An index table needs a fixed passage up through its turning wheel for the user's cables and hoses, at least 40 mm wide. The same tube keeps the gear oil in.

All heights are above the machine bed. The tube is pressed from below into an aluminium housing: a 52 mm bore from 9.5 to 36 mm, with a 56 mm recess below it, from 6.5 to 9.5 mm. The housing can run 30 K warmer than at assembly, and oil stands around the tube.

The wheel turns round the tube in 60° steps, 58 a minute. Its bore is 55 mm. A lip seal in its top, 50.8 × 63.5 × 6.35 mm, runs on the tube with its upper face at 158.25 mm. A tooling plate lies over the wheel, so nothing may stand above 158.75 mm. Yearly number: 400.

The tube is a dam: fixed and oil-tight at the foot, with a seal running on it at the top. I turn it from drawn C45 steel tube and leave the 44.45 mm bore as drawn, which is wider than the 40 mm asked for.

The seat is 52.09 mm, a 0.09 mm press. Aluminium outgrows steel by about 52 × 30 × 11 × 10⁻⁶ = 0.017 mm when warm, so most of the grip remains. An O-ring in a groove in the seat closes the path that oil could find along the press fit. A 55.5 mm collar, 3 mm thick, stops the tube at its height inside the recess.

Above the seat the outside drops to 50.8 mm for the seal. This track passes through the 52 mm bore first, with 0.6 mm to spare all round, so pressing can't score it. Seat and track are ground in one holding, which keeps the lip concentric. A small taper at the top starts the seal, but it takes off only 0.5 mm all round, where a lip seal of this size wants about 2 mm. The lip could catch and fold under, and a taper of 2 mm at 30° would be 3.5 mm long and end within 1 mm of where the lip runs. So the seal goes on over a smooth cone set in the tube's mouth, widening from 46 to 49.8 mm, where it meets the small taper. The cone comes out before the tooling plate goes on.

At 152.25 mm long, the tube would end at 158.75 mm, with nothing to spare under the tooling plate. The plate turns and the tube doesn't, so a tube slightly too long would rub. I make it 151.25 mm overall, so that it ends at 157.75 mm and has 1 mm to spare. The seal's lip runs lower down and keeps its track.

The part in CadQuery (millimetres):

```python
"""Centre tube. The fixed oil dam. It is pressed into the housing from below; z = 0 is the tube's foot, 6.5 mm above the machine bed."""

import cadquery as cq

DIAL_Z = 152.4
EDGE = 0.5
LEAD_IN = 1
TUBE_SEAL = (50.8, 63.5, 6.35)
GROOVE_W = 2.8
GROOVE_DEPTH = 1.6
UNDER_Z = 6.5
TUBE_BOSS_Z = 36
TUBE_SEAT = 52
TUBE_COLLAR = (55.5, 3)
PILOT_Z = DIAL_Z + 6.35
TUBE_BORE, TUBE_TIGHT = 44.45, 0.09
TUBE_GROOVE = 8
PLATE_GAP = 1  # the tooling plate turns over the tube's end


def ring_groove(bore, z):
    """An O-ring's groove about z, in the spigot for that bore."""
    return (
        cq.Workplane("XZ")
        .moveTo(bore / 2, z)
        .rect(2 * GROOVE_DEPTH, GROOVE_W)
        .revolve(360, (0, 0, 0), (0, 1, 0))
    )


bore, track, seat, (collar_d, collar_h) = TUBE_BORE / 2, TUBE_SEAL[0] / 2, (TUBE_SEAT + TUBE_TIGHT) / 2, TUBE_COLLAR
seat_end, length = TUBE_BOSS_Z - UNDER_Z, PILOT_Z - PLATE_GAP - UNDER_Z

tube = (
    cq.Workplane("XZ")
    .polyline([
        (bore, 0),
        (collar_d / 2 - EDGE, 0),
        (collar_d / 2, EDGE),
        (collar_d / 2, collar_h),
        (seat, collar_h),
        (seat, seat_end),
        (track, seat_end + 3),
        (track, length - LEAD_IN),
        (track - EDGE, length),  # the seal goes on over a fitting cone that ends flush here
        (bore, length),
    ])
    .close()
    .revolve(360, (0, 0, 0), (0, 1, 0))
    .edges(cq.selectors.RadiusNthSelector(0))
    .chamfer(EDGE)
    .cut(ring_groove(TUBE_SEAT, TUBE_GROOVE))
)

result = tube
```
